The robot's tool flange has a centring recess 80 mm across and 8 deep, with a 60 mm hole in its floor. The gun's bracket lies flat on the flange and has a 72 mm bore through its 20 mm web. Design the piece that centres one on the other.

A bundle of cables and water hoses, about 31 mm thick, passes through the middle. It twists up to 210 degrees each way and bends sharply upward as it leaves the bracket, so it must find no edge there. Bolts carry the load; this piece only locates, and must not keep the two faces apart. It should stay in place without a fastening of its own. One per robot, 1,500 a year.

Two bores of different size suggest a stepped ring. The larger step is 79.96 mm across and the smaller 71.96, so each has 0.04 mm of play. Both are turned in one chucking, because any error between them goes straight into the gun's position.

The large step is 7.9 mm long in an 8 mm recess. The bracket therefore closes on the flange and not on the ring. The step is also wider than the bracket's bore, so the ring is trapped once the bolts are in.

The small step is 20 mm long and ends flush with the bracket's inner face. The bore is 60, level with the flange's hole, and its outer mouth is rounded to 5 mm where the bundle bends away. Since it carries no load, I turn it from 6061-T6 tube, with a 6 mm wall at the small step.

The part in CadQuery (millimetres):

```python
"""Centring ring."""

import cadquery as cq

PLAY = 0.04
PASSAGE = 60
FLANGE_RECESS, RING_SEAT = (80, 8), 72  # a stepped ring centres the gun's bracket on the recess
GUN_BRACKET_T = 20

EDGE = 0.5  # chamfer of the end edges
ROUNDING = 5  # mouth of the passage

bottom = 0.1 - FLANGE_RECESS[1]
r_flange = (FLANGE_RECESS[0] - PLAY) / 2
r_seat = (RING_SEAT - PLAY) / 2
r_passage = PASSAGE / 2

result = (
    cq.Workplane("XZ")
    .moveTo(r_passage, bottom)
    .lineTo(r_flange - EDGE, bottom)
    .lineTo(r_flange, bottom + EDGE)
    .lineTo(r_flange, 0)
    .lineTo(r_seat, 0)
    .lineTo(r_seat, GUN_BRACKET_T - EDGE)
    .lineTo(r_seat - EDGE, GUN_BRACKET_T)
    .lineTo(r_passage + ROUNDING, GUN_BRACKET_T)
    .tangentArcPoint((r_passage, GUN_BRACKET_T - ROUNDING), relative=False)
    .close()
    .revolve(360, (0, 0, 0), (0, 1, 0))
)
```
